A drone's camera hangs in a bent metal yoke, and on the yoke's flat front face we want a bumper that shields the roll motor's mount in the middle and reaches out to both sides of the camera. With the roll axis as datum, x across and z up, it fastens to M2.5 threads at (±51, 10) and (±51, −3), and at its outer ends to cross ties at (±126.0, −30.9) and (±140.4, −37.9). The mount is 38 mm wide and hangs down to −33 mm, a controller 48 mm wide sits on the same face from z = 12 mm upward, the part carries no camera weight but meets grass and hands, and we build 200 a year.

Everything lies on one flat face, so one routed plate can be both guard and wings. I use 3 mm phenolic laminate: it's light on the gimbal and needs no tool at 200 a year. It isn't laser-cut, because the heat chars the resin and drives off phenol and formaldehyde.

In the middle the plate forms a U, 62 mm wide inside. It stands 12 mm clear of the mount on each side and 15 mm below it, and an 8 mm bar closes the bottom. The top is open because the controller sits there.

From the U's shoulders a wing 24 mm deep and 107 mm long droops 26° on each side, which brings it over the tie screws. Each wing has a 50 × 13 mm window to save weight, with 5.5 mm left above and below. The inner corner under each wing is rounded at 6 mm, where a knock on the tip would start a crack. All screw holes are 2.9 mm.

The part in CadQuery (millimetres):

```python
"""Wing plate. The front's gull wings, and between them the guard round the roll motor's mount. Drawn flat from the roll axis: y here is the brief's z."""

import math
import cadquery as cq

M25_FREE = 2.9
THICK_PLATE = 3
WING_ROOT, WING_DROOP, WING_L, WING_W = (58, 19), 26, 107, 24
WING_WINDOW, WING_WEB = (19, 69), 5.5
GUARD_IN, GUARD_END, GUARD_BAR = 31, -56, 8
WING_SCREWS = [(51, 10), (51, -3)]
TIE_AT = 91
TIE_SCREWS = (8, 15)


def cos(a):
    return math.cos(math.radians(a))


WING = cq.Plane(cq.Location((*WING_ROOT, 0), (0, 0, 1), -WING_DROOP))  # x runs down the wing's top edge
TIE_BOLTS = [WING.toWorldCoords((TIE_AT + s * TIE_SCREWS[0], -TIE_SCREWS[1], 0)).toTuple()[:2] for s in (1, -1)]


def with_wing(root, blend):
    """The plate root, with a drooping wing, its window and its screw holes."""
    window = (
        cq.Workplane(WING)
        .center(sum(WING_WINDOW) / 2, -WING_W / 2)
        .rect(WING_WINDOW[1] - WING_WINDOW[0], WING_W - 2 * WING_WEB)
        .extrude(THICK_PLATE)
        .edges("|Z")
        .fillet(2)
    )
    wing = cq.Workplane(WING).center(WING_L / 2, -WING_W / 2).rect(WING_L, WING_W).extrude(THICK_PLATE).cut(window)
    armpit = (WING_ROOT[0], WING_ROOT[1] - WING_W / cos(WING_DROOP), THICK_PLATE / 2)
    screws = cq.Workplane("XY").pushPoints(WING_SCREWS + TIE_BOLTS).circle(M25_FREE / 2).extrude(THICK_PLATE)
    return (
        root.union(wing)
        .edges("|Z")
        .edges(cq.selectors.NearestToPointSelector(armpit))
        .fillet(blend)
        .edges("|Z")
        .edges(">Y or >X or >>X[-2]")  # the top corners and the wing's tip
        .fillet(2)
        .cut(screws)
    )


opening = (
    cq.Workplane("XY", origin=(0, GUARD_END + GUARD_BAR, 0))
    .box(2 * GUARD_IN, 100, THICK_PLATE, centered=(True, False, False))
    .edges("|Z")
    .fillet(9)
)
guard = (
    cq.Workplane("XY", origin=(0, GUARD_END, 0))
    .box(WING_ROOT[0], WING_ROOT[1] - GUARD_END, THICK_PLATE, centered=False)
    .edges("|Z and >X and <Y")
    .fillet(27)
    .cut(opening)
)
half = with_wing(guard, 6)
plate = half.union(half.mirror("YZ"))

result = plate
```
